We need the front end of a servo motor, between its housing and a gear case full of grease. Distances run back from the gear case's face, on the motor axis.

Gear case: 70 mm bore, M6 threads on a 120 mm circle at 45°; its moving parts start 8.8 mm ahead of the face. Housing: starts 20 mm back, 84 mm bore, hollowed corners, four M4 tie screws on a 97 mm circle at 45°; the winding in it starts 24 mm back. Bearing 17×35×10: 5 to 15 mm back; it fixes the shaft both ways. Shaft seal 17×28×5: from 3 mm back to 2 mm ahead. Brake, 75 mm outside, 43 mm bore: 4.5 to 22.5 mm back, with three blind M4 threads, 7 mm deep, on a 56 mm circle in its front. Midway between two of them, two thin leads leave its rim 14 mm back and run back in a 5 mm groove in the middle of one side of the housing. Its disc turns across the bore, from 18.5 mm back, and must stay dry.

Torque is 6 N m peak. The frame is 100 mm square. 400 a year.

The brake and bearing share the same length, so the shape follows from nesting them. A 42 mm hub stands up inside the brake's 43 mm bore and holds the bearing with a 3.5 mm wall. A groove in the hub takes a circlip, which locks the bearing against its shoulder.

I mill it from 6061. One piece keeps the rear spigot, bearing seat and 69.96 mm front pilot in line. The pilot reaches 6 mm into the gear case, 2.8 mm short of the moving parts, and carries an O-ring.

The brake's screws have to pass through the wall to the grease. They are countersunk from the front, and each gets an O-ring seat on the brake side, so grease that creeps along a screw cannot spread between wall and brake to the disc. The brake's threads are blind, so it gets no further there.

The flange is a full 100 mm square and 11 mm thick for the M6 screws. Behind it the corners are hollowed to let their heads and a key in. A 5 mm channel at the rim takes the brake's leads.

CAD program (CadQuery, mm):

```python
"""Front shield.

z = 0 is the housing's end, 20 mm back from the gear case's face, and z runs forward, so that face is at z = 20.
A size that ends in _AT is measured forward from a plane 117 mm behind the gear case's face.
"""

import math
import cadquery as cq


def circle_of(pitch_d, count, first=0):
    """Evenly spaced places on a pitch circle."""
    turns = [math.radians(first + 360 * k / count) for k in range(count)]
    return [(pitch_d / 2 * math.cos(t), pitch_d / 2 * math.sin(t)) for t in turns]


LEAD = 0.5  # lead-in chamfer of bores and spigots
SLIP = 0.04  # pilots and plain bearings: comes off the shaft
PITCH = {2.5: 0.45, 3: 0.5, 4: 0.7, 5: 0.8, 6: 1, 8: 1.25}  # ISO 261 coarse
TAP_DRILL = {2.5: 2.05, 3: 2.5, 4: 3.3, 5: 4.2, 6: 5, 8: 6.8}
CLEAR = {2.5: 2.9, 3: 3.4, 4: 4.5, 5: 5.5, 6: 6.6, 8: 9}  # ISO 273 medium
COUNTERSINK = {3: 6.72, 4: 8.96, 6: 13.44}  # for ISO 10642
CLIP = {12: (11.5, 1.1, 1, 1.8), 17: (16.2, 1.1, 1, 2.3), 20: (19, 1.3, 1.2, 2.6), 28: (26.6, 1.6, 1.5, 3.2),
        32: (33.7, 1.3, 1.2, 3.2), 35: (37, 1.6, 1.5, 3.4)}
CORD, CORD_GROOVE_W, CORD_GROOVE_DEPTH = 1.5, 2, 1.25  # static O-rings, squeezed 17%
FRONT_BEARING = (17, 35, 10)  # 6003
SHAFT_SEAL = (17, 28, 5)
FRAME, SCALLOP_R, CUSP_R = 100, 17, 2
COVER_AT, COVER_L = 23, 22
HOUSING_AT = COVER_AT + COVER_L
HOUSING_L = 52
SHIELD_AT, SHIELD_L, FLANGE_T, FLANGE_R = HOUSING_AT + HOUSING_L, 20, 11, 5
MOTOR_SCREWS = circle_of(120, 4, 45)  # M6
MOTOR_PILOT_D, MOTOR_PILOT_L, MOTOR_RING_Z = 70, 6, 2
TIE_SCREWS, TIE_TAP = circle_of(97, 4, 45), 12  # M4
SPIGOT_L = 3  # how far the shield reaches into the housing
STEP_BORE = 84
FRONT_BEARING_AT = 102
SHAFT_SEAL_AT = 114
SEAL_LIP_BORE = 22
BRAKE_AT = 94.5
BRAKE_D = 75
BRAKE_L = 18
BRAKE_SCREWS = circle_of(56, 3, 60)
BRAKE_LEAD_AT = 103
BRAKE_RING_BORE = 5  # an O-ring round each screw, between the wall and the brake's front, keeps the gears' grease off its disc
BRAKE_RING_SEAT_D = BRAKE_RING_BORE + 2 * CORD
BRAKE_SEAT_D, SHIELD_HUB_D, SHIELD_HUB_AT = BRAKE_D + 0.1, 42, 99
CHANNEL_W, CHANNEL_X = 5, 43  # the way of its leads past the stator: width, and the centre of its round floor

FRONT_SEAT_Z, SEAL_SEAT_Z = FRONT_BEARING_AT + FRONT_BEARING[2] - SHIELD_AT, SHAFT_SEAL_AT + SHAFT_SEAL[2] - SHIELD_AT
SHIELD_CLIP_Z = FRONT_BEARING_AT - SHIELD_AT - CLIP[35][1]
SHIELD_HUB_Z, BRAKE_SEAT_Z, CHANNEL_END_Z = SHIELD_HUB_AT - SHIELD_AT, BRAKE_AT + BRAKE_L - SHIELD_AT, BRAKE_LEAD_AT + CHANNEL_W / 2 - SHIELD_AT
FRONT_Z = SHIELD_L + MOTOR_PILOT_L


def facing(z):
    """A workplane across z, with x and y as in the piece."""
    return cq.Workplane("XY", origin=(0, 0, z))


def turned(points):
    """A solid of revolution from its half section's corners as (radius, z)."""
    return cq.Workplane("XZ").polyline(points).close().revolve(360, (0, 0, 0), (0, 1, 0))


# The motor's square section, hollowed at the corners for the flange screws.
scalloped = (
    facing(0)
    .rect(FRAME, FRAME)
    .extrude(SHIELD_L - FLANGE_T)
    .cut(facing(0).rarray(FRAME, FRAME, 2, 2).circle(SCALLOP_R).extrude(SHIELD_L - FLANGE_T))
    .edges("|Z")
    .fillet(CUSP_R)
)
flange = facing(SHIELD_L - FLANGE_T).rect(FRAME, FRAME).extrude(FLANGE_T).edges("|Z").fillet(FLANGE_R)

spigot = facing(-SPIGOT_L).circle((STEP_BORE - SLIP) / 2).extrude(SPIGOT_L).faces("<Z").edges().chamfer(LEAD)

pilot_d = MOTOR_PILOT_D - SLIP
pilot = (
    facing(SHIELD_L)
    .circle(pilot_d / 2)
    .extrude(MOTOR_PILOT_L)
    .faces(">Z")
    .edges()
    .chamfer(LEAD)
    .cut(
        facing(SHIELD_L + MOTOR_RING_Z)
        .circle(MOTOR_PILOT_D / 2 + 1)
        .circle(MOTOR_PILOT_D / 2 - CORD_GROOVE_DEPTH)
        .extrude(CORD_GROOVE_W)
    )
)

# The brake's seat, round the hub
brake_r, hub_r = BRAKE_SEAT_D / 2, SHIELD_HUB_D / 2
brake_seat = turned([
    (0, -SPIGOT_L),
    (brake_r + LEAD, -SPIGOT_L),
    (brake_r, -SPIGOT_L + LEAD),
    (brake_r, BRAKE_SEAT_Z),
    (hub_r, BRAKE_SEAT_Z),
    (hub_r, SHIELD_HUB_Z),
    (0, SHIELD_HUB_Z),
])

# The seats of the bearing, its clip and the shaft seal
bearing_r, seal_r = FRONT_BEARING[1] / 2, SHAFT_SEAL[1] / 2
clip_r, clip_w = CLIP[35][0] / 2, CLIP[35][1]
shaft_bore = turned([
    (0, SHIELD_HUB_Z),
    (bearing_r + LEAD, SHIELD_HUB_Z),
    (bearing_r, SHIELD_HUB_Z + LEAD),
    (bearing_r, SHIELD_CLIP_Z),
    (clip_r, SHIELD_CLIP_Z),
    (clip_r, SHIELD_CLIP_Z + clip_w),
    (bearing_r, SHIELD_CLIP_Z + clip_w),
    (bearing_r, FRONT_SEAT_Z),
    (seal_r + LEAD, FRONT_SEAT_Z),
    (seal_r, FRONT_SEAT_Z + LEAD),
    (seal_r, SEAL_SEAT_Z),
    (SEAL_LIP_BORE / 2, SEAL_SEAT_Z),
    (SEAL_LIP_BORE / 2, FRONT_Z),
    (0, FRONT_Z),
])

# The way of the brake's leads
channel = (
    facing(-SPIGOT_L)
    .center(CHANNEL_X - CHANNEL_W, 0)
    .slot2D(3 * CHANNEL_W, CHANNEL_W)
    .extrude(CHANNEL_END_Z + SPIGOT_L)
)

shield = scalloped.union(flange).union(spigot).union(pilot).cut(brake_seat).cut(shaft_bore).cut(channel)

# Brake screws, with their O-ring seats
shield = (
    shield.copyWorkplane(facing(FRONT_Z))
    .pushPoints(BRAKE_SCREWS)
    .cskHole(CLEAR[4], COUNTERSINK[4], 90, FRONT_Z - BRAKE_SEAT_Z)
    .cut(facing(BRAKE_SEAT_Z).pushPoints(BRAKE_SCREWS).circle(BRAKE_RING_SEAT_D / 2).extrude(CORD_GROOVE_DEPTH))
)

# Motor screws
shield = shield.copyWorkplane(facing(SHIELD_L)).pushPoints(MOTOR_SCREWS).hole(CLEAR[6], FLANGE_T)

# Blind threads, drilled three pitches deeper
shield = (
    shield
    .cut(facing(0).pushPoints(TIE_SCREWS).circle(4 / 2).extrude(TIE_TAP))
    .cut(facing(0).pushPoints(TIE_SCREWS).circle(TAP_DRILL[4] / 2).extrude(TIE_TAP + 3 * PITCH[4]))
)

result = shield
```
